Needed: a rear closure for a servo motor that also carries the backup cell of its position counter, so that changing the cell means removing only this piece. Datum: the joint face, on the axis; z points into the motor, y to the connector side.

- Housing: its face is a cross, 54 mm wide over the middle 21 and 54 mm high over the middle 39.4, round a 42.6 mm opening. A gasket lies in a seat in that face.
- M3 screws at x ±17, y −23.5 and y +22.
- Cell: 14.5 mm diameter, 26 mm long with end washers, along x at y 2, z 3.9.
- Spring clip over the cell: 10 mm wide, its foot notched to 3.4 mm from the screw's axis on the −x side; seat at y −13.5, z 11.4, with an M3 x 6 screw; it must not go on upside down.
- Circuit board at z 16.4; its plugs reach down to z 10.1 beyond y 8.4, and near x 8.5, y −12.4.
- IP65, 5,000 a year.

The cradle, stops and clip post would be costly to mill from solid, so the cover is die cast in A380. Only its joint face, lip, clip seat and holes are machined.

The cell's underside lies 3.35 mm behind the joint face. A raised centre, 47 mm across, puts the inner floor at 3.7 mm and keeps the wall 2.5 mm thick, while the rim stays at 2.7 mm.

Two cradle ribs hold the cell from below, with a stop at each end. On one side the ribs are cut down to a low sill, so the cell rolls out from under its clip. A horn beside the clip post blocks a clip that is put on upside down.

A 42 mm lip centres the cover in the opening with 0.3 mm of room all round. The two screws on the connector side stand 1.5 mm nearer the axis in height, as given, so the cover fits one way only.

The model, in build123d:

```python
"""Rear cover."""

from functools import cache
from math import hypot, radians, tan
from build123d import *

STOCK, CAST_R = 0.4, 0.5  # machining stock and root radius on the die castings
M3_CLEAR = 3.4
TAP_RUN = 1.0
CORE_HOLE = {2.5: 2.05, 3: 2.5}
SQUARE = 54
EDGE_R = 0.8
TAIL, RELIEF_R = (27, 10.5, 19.7), 3
COVER_SCREW_X, COVER_SCREW_Y = 17, 23.5
COVER_KEY = 1.5  # the two screws on the connector side stand so much further in: turned round, the cover takes no screw
COVER_T, DOME_D, DOME_H, COVER_WALL = 2.7, 47, 3.5, 2.5
LIP_OUT, LIP_IN, LIP_H = 21, 19.2, 2.3
CELL_D, CELL_L, CELL_Y, CELL_Z = 14.5, 25, 2, 3.9  # IEC 1/2 AA
INSULATOR_T = 0.5
CRADLE_X, CRADLE_T, CRADLE_TOP, CRADLE_SILL = 7, 2, 1.5, -2.2  # the cell rolls out over the sill, from under its clip
POST_Y, POST_D, POST_SPOT, HORN_OUT, HORN_H = -13.5, 6, 8, 6.2, 1.5  # the horn on the post lets the clip seat one way up only
CLIP_T = 0.3
CLIP_ROOT = 3.3
CLIP_SLOPE = 2
CLIP_PRESS = 0.2
CLIP_ARM = CELL_Y - POST_Y - CLIP_ROOT
CLIP_Z = CELL_Z + CELL_D / 2 + CLIP_ARM * tan(radians(CLIP_SLOPE)) - CLIP_PRESS


def four(x, y):
    return [(x, y), (-x, y), (-x, -y), (x, -y)]


def lean(depth, draft):
    return abs(depth) * tan(radians(draft))


COVER_SCREWS = [(x, y - COVER_KEY * (y > 0)) for x, y in four(COVER_SCREW_X, COVER_SCREW_Y)]
SHORT_L = 6
CLIP_TAP = SHORT_L - CLIP_T + TAP_RUN


def half_section(points):
    """An outline in (radius, z), to be revolved about Z."""
    with BuildSketch(Plane.XZ) as section:
        Polygon(*points, align=None)
    return section.sketch


def outline(corners, z=0):
    """A polygon of (x, y, corner radius) at height z."""
    with BuildSketch(Plane.XY.offset(z)) as shape:
        Polygon(*[c[:2] for c in corners], align=None)
        for radius in sorted({c[2] for c in corners} - {0}):
            fillet([v for v in shape.vertices() if any(r == radius and hypot(v.X - x, v.Y - y) < 1e-4 for x, y, r in corners)], radius)
    return shape.sketch


def quartered(corners):
    """The corners of the first quadrant, mirrored into the other three."""
    upper = corners + [(-x, y, r) for x, y, r in reversed(corners)]
    return upper + [(-x, -y, r) for x, y, r in upper]


def crossed(half, side, belly, relief=RELIEF_R, top=0):
    """Section of the rear housing and its cover: narrow side flats, wide belly and back."""
    corners = quartered([(half, side, EDGE_R), (belly, side, relief), (belly, half, EDGE_R)])
    return [(x, y + top * (y == half), r) for x, y, r in corners]


def oblong(width, length, radius, at=(0, 0)):
    return [(at[0] + x, at[1] + y, radius) for x, y in four(width / 2, length / 2)]


def drafted(width, length, radius, z0, z1, draft, at=(0, 0)):
    """Both ends of a rounded block that has its size at z0 and narrows toward z1."""
    less = lean(z1 - z0, draft)
    return [outline(oblong(width, length, radius, at), z0), outline(oblong(width - 2 * less, length - 2 * less, radius - less, at), z1)]


def post(d, z0, z1, draft, at):
    """Both ends of a round boss that has its size at z0 and thickens toward z1."""
    ends = []
    for z, radius in ((z0, d / 2), (z1, d / 2 + lean(z1 - z0, draft))):
        with BuildSketch(Plane.XY.offset(z)) as end:
            with Locations(at):
                Circle(radius)
        ends.append(end.sketch)
    return ends


def discs(d, places, plane=Plane.XY):
    with BuildSketch(plane) as shape:
        with Locations(*places):
            Circle(d / 2)
    return shape.sketch


def level(z):
    return Plane.XY.offset(z)


def roots(builder, z, way):
    """The inside corners where walls rise from a floor at z, upward (1) or downward (-1)."""
    floors = [f for f in builder.faces().filter_by(Plane.XY) if abs(f.center().Z - z) < 1e-4 and f.normal_at().Z * way > 0]
    walls = {e for f in builder.faces() if (f.center().Z - z) * way > 0.01 for e in f.edges()}
    return [e for f in floors for e in f.edges() if e in walls]


@cache
def rear_cover_casting():
    floor, back = COVER_WALL - COVER_T - DOME_H, -COVER_T - DOME_H
    less = lean(COVER_T + STOCK, 2.5)
    with BuildPart() as casting:
        loft([outline(crossed(*[s + 0.1 for s in TAIL]), STOCK), outline(crossed(*[s + 0.1 - less for s in TAIL], RELIEF_R + less), -COVER_T)], ruled=True)
        revolve(half_section([(0, -COVER_T), (DOME_D / 2 - 0.2, -COVER_T), (DOME_D / 2 - 0.5, back), (0, back)]), Axis.Z)
        fillet(casting.edges().group_by(Axis.Z)[0], 1)
        revolve(half_section([(0, STOCK), (LIP_OUT + STOCK + 0.15, STOCK), (LIP_OUT + STOCK, LIP_H), (0, LIP_H)]), Axis.Z)
        revolve(half_section([(0, LIP_H), (LIP_IN, LIP_H), (LIP_IN - 0.5, floor), (0, floor)]), Axis.Z, mode=Mode.SUBTRACT)
        for side in (1, -1):  # cradle and end stops of the cell
            loft(drafted(CRADLE_T + 0.6, CELL_D + 3, 1, floor, CRADLE_TOP, 3, (side * CRADLE_X, CELL_Y)), ruled=True)
            loft(drafted(CRADLE_T + 0.6, 7, 1, floor, -STOCK, 3.5, (side * (CELL_L / 2 + INSULATOR_T + 1.5), CELL_Y)), ruled=True)
        extrude(discs(CELL_D, [(CELL_Y, CELL_Z)], Plane.YZ), CRADLE_X + CRADLE_T, both=True, mode=Mode.SUBTRACT)
        extrude(outline(oblong(2 * (CRADLE_X + CRADLE_T), CELL_D - 4, 0, (0, CELL_Y + CELL_D / 2 - 2)), CRADLE_SILL), CRADLE_TOP - CRADLE_SILL, mode=Mode.SUBTRACT)
        loft(post(POST_D, CLIP_Z + STOCK, floor, 1.5, (0, POST_Y)), ruled=True)
        loft(drafted(HORN_OUT, CRADLE_T, 0.8, CLIP_Z + HORN_H, floor, -1.5, (-HORN_OUT / 2, POST_Y)), ruled=True)
        fillet(roots(casting, floor, 1) + roots(casting, STOCK, 1), CAST_R)
    return casting.part


with BuildPart() as cover:
    add(rear_cover_casting())
    revolve(half_section([(LIP_OUT, 0), (SQUARE, 0), (SQUARE, LIP_H), (LIP_OUT - 0.3, LIP_H), (LIP_OUT, LIP_H - 0.3)]), Axis.Z, mode=Mode.SUBTRACT)
    extrude(discs(POST_SPOT, [(0, POST_Y)], level(CLIP_Z)), HORN_H, mode=Mode.SUBTRACT)
    extrude(discs(M3_CLEAR, COVER_SCREWS), -COVER_T, mode=Mode.SUBTRACT)
    extrude(discs(3, [(0, POST_Y)], level(CLIP_Z)), -CLIP_TAP, mode=Mode.SUBTRACT)
    extrude(discs(CORE_HOLE[3], [(0, POST_Y)], level(CLIP_Z)), -CLIP_TAP - 1, mode=Mode.SUBTRACT)

result = cover.part
```
